- Joins the output hub of one robot arm joint, or a link tube's end of the same size, to the side of the next joint, whose axis lies square to it.
- Datum: end face of the output hub, on its axis; x along the next joint's axis.
- Hub: Ø49.96, standing 12 mm out of its joint. Six radial M4 threads, 6 mm below the datum, at 45, 90, 135, 225, 270 and 315° from x.
- Next joint: a flat 51 mm wide in y, at most 5 mm above the datum. M4 threads at (±10, ±17.5) and (0, ±20); 4 mm dowels at (±13, 10). From x = 32 on, its case is round and stands 8 mm below the flat.
- Wires and a hose rise on the axis and enter the flat by a 10 mm slot whose end is centred on x = -18.
- Torque about the hub's axis, or bending about x: 56 N m rated, 157 peak.
- Outdoors. Holds air inside at 5 mbar, and up to 150 during a purge. 240 a year.

Peak torque governs. In the socket, six radial screws share 157 / 0.025 = 6.3 kN, about 1 kN each. On the flat, six M4 screws at about 4 kN hold 6 × 4,000 × 0.15 × 0.020 = 72 N m by friction, more than the rated 56. The two dowels, 26 mm apart, take the other 85 N m of the peak as a couple, 85 / 0.026 = 3.3 kN each. That is 260 MPa of shear, so they must be hardened pins. Peak bending puts 1.2 kN on the worst screw, below its clamping force.

The neck is a short cup, 62 mm outside, with a 6 mm socket wall for countersunk heads. The screws through its 4 mm floor are set from inside, before the hub goes in.

The socket's countersinks lie 0.1 mm nearer the floor than the hub's threads, so tightening draws the floor onto the hub's end. The rim stops 0.5 mm short of the joint behind. Liquid flange sealant on both faces of the floor, and thread locker on the screws, keep the air in.

A 20 mm hole and a 10 mm slot give wires and hose their way aside. The cup is turned from 6061, slotted, drilled and anodised.

The part in CadQuery (millimetres):

```python
"""Small neck. It joins an output hub or a tube's end to the flat of the next joint.

z = 0 is the front face of the joint behind; the hub's end face, the brief's datum, lies at z = 12.
"""

import cadquery as cq

CLEARANCE = 4.5
EDGE = 0.5
PORT_OFFSET = 18
PORT_D = 10
NECK_DOWELS = [(-13, 10), (13, 10)]
DRAW = 0.1  # a socket's countersinks lie so far beyond their threads: the screws draw its floor onto the hub's face
RADIAL_ANGLES = (45, 90, 135, 225, 270, 315)

spigot = 50
nose = 12
screw = 4
neck_d = 62
neck_plate = 4
neck_z = nose + neck_plate
neck_screws = [(-10, -17.5), (10, -17.5), (-10, 17.5), (10, 17.5), (0, -20), (0, 20)]
radial_z = nose / 2


def countersunk(size, depth, over=0.3):
    """Cutter for a countersunk hole: its mouth is at the origin and z points out of the metal."""
    d, wide = CLEARANCE, 2.24 * size
    return (
        cq.Workplane("XZ")
        .polyline([
            (0, over),
            (wide / 2 + over, over),
            (d / 2, (d - wide) / 2),
            (d / 2, -depth),
            (0, -depth),
        ])
        .close()
        .revolve(360, (0, 0), (0, 1))
    )


# Plate and socket, with the chamfers in the half section
neck = (
    cq.Workplane("XZ")
    .polyline([
        (10, nose),
        (spigot / 2, nose),
        (spigot / 2, 2 * EDGE),
        (spigot / 2 + EDGE, EDGE),
        (neck_d / 2, EDGE),
        (neck_d / 2, neck_z - 2),
        (neck_d / 2 - 2, neck_z),
        (10, neck_z),
    ])
    .close()
    .revolve(360, (0, 0), (0, 1))
)

# Port, open to the bore
port = (
    cq.Workplane("XY", origin=(-PORT_OFFSET / 2, 0, nose))
    .slot2D(PORT_OFFSET + PORT_D, PORT_D)
    .extrude(neck_plate)
)
neck = neck.cut(port)

# Screws through the plate, countersunk from inside the socket
plate_screw = countersunk(screw, neck_plate, over=1.1).rotate((0, 0, 0), (1, 0, 0), 180)
for x, y in neck_screws:
    neck = neck.cut(plate_screw.translate((x, y, nose)))

# Reamed dowel holes
dowels = (
    cq.Workplane("XY", origin=(0, 0, nose))
    .pushPoints(NECK_DOWELS)
    .circle(4 / 2)
    .extrude(neck_plate)
)
neck = neck.cut(dowels)

# Radial screws through the socket's wall
socket_screw = (
    countersunk(screw, (neck_d - spigot) / 2 + 0.5)
    .rotate((0, 0, 0), (0, 1, 0), 90)
    .translate(((neck_d - 0.4) / 2, 0, radial_z + DRAW))
)
for angle in RADIAL_ANGLES:
    neck = neck.cut(socket_screw.rotate((0, 0, 0), (0, 0, 1), angle))

result = neck
```
